Eight of these tie the two end fittings of a surge arrester together and clamp a column of ceramic blocks between them with 100 kN. They stand beside the blocks and see the full voltage to earth, about 73 kV in service, so they must insulate.

Each fitting has 10 mm bores. Measured from the rod's end, the first 45 mm flare open to both sides on a 700 mm arc and the next 27 mm are close. A 55 mm long wedge, 1.6 mm thick behind its tip, is driven into the rod's end and spreads it into the flare. In the finished, tensioned core the rod ends are 1,135 mm apart.

The joints will settle and shrink by about 0.9 mm over the years. The clamp must still hold 64 kN then. The core is moulded in silicone and works down to -45 °C. We need 16,000 a year.

The rod has to be an insulator, a tie and a spring at once. Pultruded glass-epoxy does all three: its fibres run along the pull, and at about 45 GPa it stretches far more than steel would.

At 9.9 mm diameter, eight rods give about 25 kN/mm. Each is sawn to 1,131 mm, 4 mm short, so the stretch gives 100 kN. Losing 0.9 mm leaves about 77 kN.

Both ends are slit 1.6 mm wide with a 125 mm saw from the side, in one plane and one holding. The slit ends in the saw's arc, 57 to 61 mm deep. That is beyond the wedge's tip and still inside the close bore, which keeps the split from running on.

The slit section of 61 mm² carries 12.5 kN, or 205 MPa. Bending onto the arc adds about 110 MPa. The total of some 320 MPa compares with about 1,100 for the material.

The part in CadQuery (millimetres):

```python
"""Rod. The rod as wedged and stretched: the halves of each slit end bow apart."""

import math
import cadquery as cq

ROD_D = 9.9
STRETCH = 4  # the rods are the column's spring: 100 kN new, 77 kN settled and cold; 64 kN keep the blocks shut
BOW_R = 700  # rod halves, wedge and flare follow one arc, which adds 0.25 % of tensile strain
WEDGE_H = 55
SLIT_W, SAW_D, SAW_OFFSET = 1.6, 125, 20  # the slit ends in the saw's arc, inside the close bore
FITTING_H = 76
GROOVE_H = 4
BLOCK_H = 40
END_BLOCKS = 6
MIDDLE_BLOCKS = 9
SPACER_H = 44
SHIM_T, SHIMS = 1, 2  # blocks are picked in sets within 4 of length; none to four shims at each end bring that to 0.5
DISC_T = 5
PACKING_T = STRETCH + 1  # the wedges bed in and the column shortens by 1
HEIGHTS = {"Varistor": BLOCK_H, "Spacer": SPACER_H, "Shim": SHIM_T, "Stabilising disc": DISC_T}
STACK = ["Spacer", *SHIMS * ["Shim"], *END_BLOCKS * ["Varistor"], "Spacer", "Stabilising disc",
         *MIDDLE_BLOCKS * ["Varistor"], "Stabilising disc", *END_BLOCKS * ["Varistor"], *SHIMS * ["Shim"], "Spacer"]
PACKING_Z = FITTING_H + sum(HEIGHTS[name] for name in STACK)
CORE_H = PACKING_Z + PACKING_T + FITTING_H
ROD_L = CORE_H - 2 * GROOVE_H


def bow(depth):
    """How far the wedge pushes each half of a rod aside, at a depth from the rod's end."""
    return (WEDGE_H - depth) ** 2 / (2 * BOW_R)


saws = (
    cq.Workplane("XZ")
    .pushPoints([(SAW_OFFSET, 0), (SAW_OFFSET, ROD_L)])
    .circle(SAW_D / 2)
    .extrude(SLIT_W / 2, both=True)
)
rod = (
    cq.Workplane("XY", origin=(0, 0, WEDGE_H))
    .circle(ROD_D / 2)
    .extrude(ROD_L - 2 * WEDGE_H)
    .cut(saws)
)

# One half of the slit rod, lofted along the bow
half_chord = math.sqrt((ROD_D / 2) ** 2 - (SLIT_W / 2) ** 2)
half = (
    cq.Workplane("XY")
    .moveTo(half_chord, SLIT_W / 2)
    .threePointArc((0, ROD_D / 2), (-half_chord, SLIT_W / 2))
    .close()
    .val()
)
sections = [half.moved(cq.Location((0, bow(depth), depth))) for depth in (WEDGE_H, WEDGE_H / 2, 0)]
leg = cq.Workplane(obj=cq.Solid.makeLoft(sections))

for side in (leg, leg.mirror("XZ")):
    rod = rod.union(side).union(side.mirror("XY", (0, 0, ROD_L / 2)))

result = rod
```
